This is the lower half of a drone's slide-in battery case, which must lock itself in and be freed by a thumb (x from the centreline, y aft, z up from the floor). The bay runs from y 3 to its mouth at y 65.5, 25.4 mm wide and widening by 1.1 mm, its floor falling from z 14.9 to 14.3, with a catch window at x ±3, y 59.2 to 62.9; behind the mouth, rotors leave x ±18. The upper half is welded on at z 20.5. Inside lie a 22 x 48 x 8 mm pouch from y 12.5, with 3 mm tabs at x 1.6 and 7.4, z 18.6, a protection board 10.5 x 5 mm at (4.8, 8.7), and a charge board 22.4 x 6.9 x 0.8 mm centred at y 7.85, top at z 20.5, whose charger near x -5 runs warm; 200,000 a year.

A latch moulded into the case saves a spring and a button, so the floor carries its own tongue, cut free by a 0.8 mm slot. It is 13 mm wide, 1.1 mm thick at the root and 0.9 mm at the end. A square barb, 0.9 mm high, drops into the bay's window, and a 3 mm rib at the tip is for the thumb. Lifting the barb by 0.9 mm, 11.8 mm from the root, strains ABS by 1.5 x 1.1 x 0.9 / 11.8² = 1.1 %. The tongue slopes 0.6 mm away from the pouch, so it has room to lift.

Walls are 1.1 mm. Ledges carry the charge board by its ends, and four slots in the floor cool the charger. A fence keeps the boards off the pouch, with notches for its tabs. Four small tongues locate the upper half for welding. A ramped collar centres the case in the mouth, and ears 29 mm across, inside the rotors' limit, give fingers a grip.

The model, in CadQuery:

```python
"""Battery bottom."""

import math
import cadquery as cq

CASE_WALL = 1.1
DRAFT = 1.0
CORE_DRAFT = 0.6
PACK_HALF, PACK_Y, PACK_Z, PACK_SEAM = 12.5, (3.2, 65.6), (15, 26), 20.5
FLANGE_HALF = 14
FLANGE_T = 1.6
FLANGE_OVER = 1.3
GRIP_HALF, GRIP_L = 14.5, 4.6  # the ears that the pack is pinched by stand out behind the bay's mouth, and keep clear of the rotors
COLLAR_L, COLLAR_RAMP, COLLAR_OVER, LOCATOR_H = 1.2, 3, 0.6, 0.8
CONTACT_X = -4
CATCH_ROOT, CATCH_KNEE, CATCH_END, CATCH_W, CATCH_T, CATCH_SLOT = 51, 59.6, 67.8, 13, 0.9, 0.8  # the spring tongue under the pack
BARB_BACK = 62.8
BARB_W = 5
BARB_H = 0.9
THUMB_T = 1.5
THUMB_H = 3
CELL_Y = 12.5
PROTECTION_BOARD = (10.5, 5, 0.8)
PROTECTION_AT = (4.8, 8.7)
CELL_TABS = (1.6, 7.4)
CELL_TAB_Z = 18.6
CHARGE_BOARD = (22.4, 6.9, 0.8)
CHARGE_Y = 7.85
LEDGE_X, FENCE_T = 10.2, 1.1  # the fence keeps the boards off the pouch
CHARGE_VENTS, CHARGE_VENT_PITCH, CHARGE_VENT = 4, 2.3, (5, 1.2)  # under the charger


def slope(angle):
    return math.tan(math.radians(angle))


def oblong(x0, x1, y0, y1, r=0):
    return x0, x1, y0, y1, r


def outline(plan, z, inset=0):
    """A level wire around an oblong, drawn in by inset."""
    x0, x1, y0, y1, r = plan
    x0, x1, y0, y1 = x0 + inset, x1 - inset, y0 + inset, y1 - inset
    wire = cq.Wire.makePolygon([cq.Vector(x0, y0, z), cq.Vector(x1, y0, z), cq.Vector(x1, y1, z), cq.Vector(x0, y1, z)], close=True)
    return wire.fillet2D(max(r - inset, 0.2), wire.Vertices()) if r else wire


def drafted(plan, z0, z1, inset=0, draft=DRAFT):
    """Extrudes a plan from z0 to z1, narrowing by the draft."""
    wires = [outline(plan, z0, inset), outline(plan, z1, inset + abs(z1 - z0) * slope(draft))]
    return cq.Workplane(obj=cq.Solid.makeLoft(wires, True))


def profile(points, half):
    """A side view, extruded to both sides of the middle."""
    return cq.Workplane("YZ").polyline(points).close().extrude(half, both=True)


PACK_END = PACK_Y[1] + GRIP_L
PACK_FLOOR = PACK_Z[0] + CASE_WALL
CHARGE_Z = PACK_SEAM - CHARGE_BOARD[2]
CATCH_UNDER = PACK_Z[0] - COLLAR_OVER


def grip_room(face, inset):
    """The hollow in the ears of the half with that face; with no inset, the ears themselves."""
    end = face + inset
    rows = ((GRIP_HALF, PACK_SEAM, 0), (GRIP_HALF - 0.3, (PACK_SEAM + end) / 2, 0.05), (FLANGE_HALF + 0.1, end, 0.1))
    wires = [outline(oblong(-half, half, PACK_Y[1] + lean, PACK_END - lean, 0.8), z, inset) for half, z, lean in rows]
    return cq.Workplane(obj=cq.Solid.makeLoft(wires, True))


under, tip = PACK_Z[0], CATCH_UNDER - BARB_H
pack_plan = oblong(-PACK_HALF, PACK_HALF, PACK_Y[0], PACK_END - 0.1, 1.3)

# half the battery's case, with the ramped collar that centres it in the bay's mouth, the ears and the flange
flat = PACK_Y[1] - COLLAR_L
ramp = flat - COLLAR_RAMP
collar_half = PACK_HALF + COLLAR_OVER
collar = (
    cq.Workplane("XY", origin=(0, 0, PACK_SEAM))
    .polyline([
        (PACK_HALF - 0.1, ramp), (collar_half, flat), (collar_half, PACK_Y[1] + 0.5),
        (-collar_half, PACK_Y[1] + 0.5), (-collar_half, flat), (0.1 - PACK_HALF, ramp),
    ])
    .close()
    .extrude(CATCH_UNDER - PACK_SEAM, taper=DRAFT)
)
part = (
    drafted(pack_plan, PACK_SEAM, under)
    .union(collar)
    .cut(profile([(ramp, under), (ramp + 0.2, under), (flat, CATCH_UNDER), (ramp, CATCH_UNDER)], GRIP_HALF))
    .union(grip_room(under, 0))
    .union(drafted(oblong(-FLANGE_HALF, FLANGE_HALF, PACK_END - FLANGE_T, PACK_END - 0.1, 0.5), under, under - FLANGE_OVER))
    .cut(drafted(pack_plan, PACK_SEAM, PACK_FLOOR, CASE_WALL))
    .cut(grip_room(under, CASE_WALL + 0.15))
)

# the ledges that carry the charge board, and the fence
ledge = oblong(LEDGE_X, PACK_HALF - 0.5, PACK_Y[0] + 0.9, CELL_Y - FENCE_T / 2)
middle = oblong(0, 1.1, PACK_Y[0] + 0.9, PROTECTION_AT[1] - PROTECTION_BOARD[1] / 2 - 0.1)
fence = oblong(0.5 - PACK_HALF, PACK_HALF - 0.5, CELL_Y - FENCE_T, CELL_Y)
part = (
    part.union(drafted(ledge, PACK_FLOOR, CHARGE_Z, draft=CORE_DRAFT).mirror("YZ", union=True))
    .union(drafted(middle, PACK_FLOOR, CHARGE_Z, draft=CORE_DRAFT))
    .union(drafted(fence, PACK_FLOOR, PACK_SEAM, draft=CORE_DRAFT))
)

# four tongues locate the upper half for welding: two on the fence, and two on ribs in the tail
rib = oblong(LEDGE_X, PACK_HALF - 0.5, PACK_Y[1] - 1, PACK_END - 0.6)
part = part.union(drafted(rib, PACK_FLOOR, PACK_SEAM, draft=CORE_DRAFT).mirror("YZ", union=True))
for ends in ((CELL_Y - FENCE_T + 0.05, CELL_Y - 0.05), (PACK_Y[1] - 0.9, PACK_END - CASE_WALL - 0.25)):
    tongue = oblong(LEDGE_X + 0.05, PACK_HALF - CASE_WALL - 0.05, *ends)
    part = part.union(drafted(tongue, PACK_SEAM, PACK_SEAM + LOCATOR_H).mirror("YZ", union=True))

for x in CELL_TABS:
    part = part.cut(drafted(oblong(x - 1.7, x + 1.7, CELL_Y - FENCE_T - 0.1, CELL_Y + 0.1), PACK_SEAM, CELL_TAB_Z - 0.4))

vents = (
    cq.Workplane("XY", origin=(CONTACT_X - 0.8, CHARGE_Y, under))
    .rarray(CHARGE_VENT_PITCH, 1, CHARGE_VENTS, 1)
    .slot2D(*CHARGE_VENT, 90)
    .extrude(CASE_WALL)
)
part = part.cut(vents)

# the spring tongue that locks the pack in its bay slopes away from the pouch, so that it has room to lift
catch_slot = oblong(-CATCH_W / 2 - CATCH_SLOT, CATCH_W / 2 + CATCH_SLOT, CATCH_ROOT, CATCH_END + CATCH_SLOT - 0.1)
side = [(CATCH_ROOT, under), (CATCH_KNEE, CATCH_UNDER), (CATCH_END, CATCH_UNDER), (CATCH_END, CATCH_UNDER + CATCH_T), (CATCH_KNEE, CATCH_UNDER + CATCH_T), (CATCH_ROOT, PACK_FLOOR)]
barb = [(CATCH_KNEE, CATCH_UNDER), (BARB_BACK - 0.5, tip), (BARB_BACK, tip), (BARB_BACK, CATCH_UNDER)]
thumb = oblong(-CATCH_W / 2, CATCH_W / 2, CATCH_END - THUMB_T, CATCH_END, 0.6)
part = (
    part.cut(drafted(catch_slot, CATCH_UNDER, PACK_FLOOR, draft=0))
    .union(profile(side, CATCH_W / 2))
    .union(profile(barb, BARB_W / 2))
    .union(drafted(thumb, CATCH_UNDER, CATCH_UNDER - THUMB_H, draft=2))
)

result = part
```
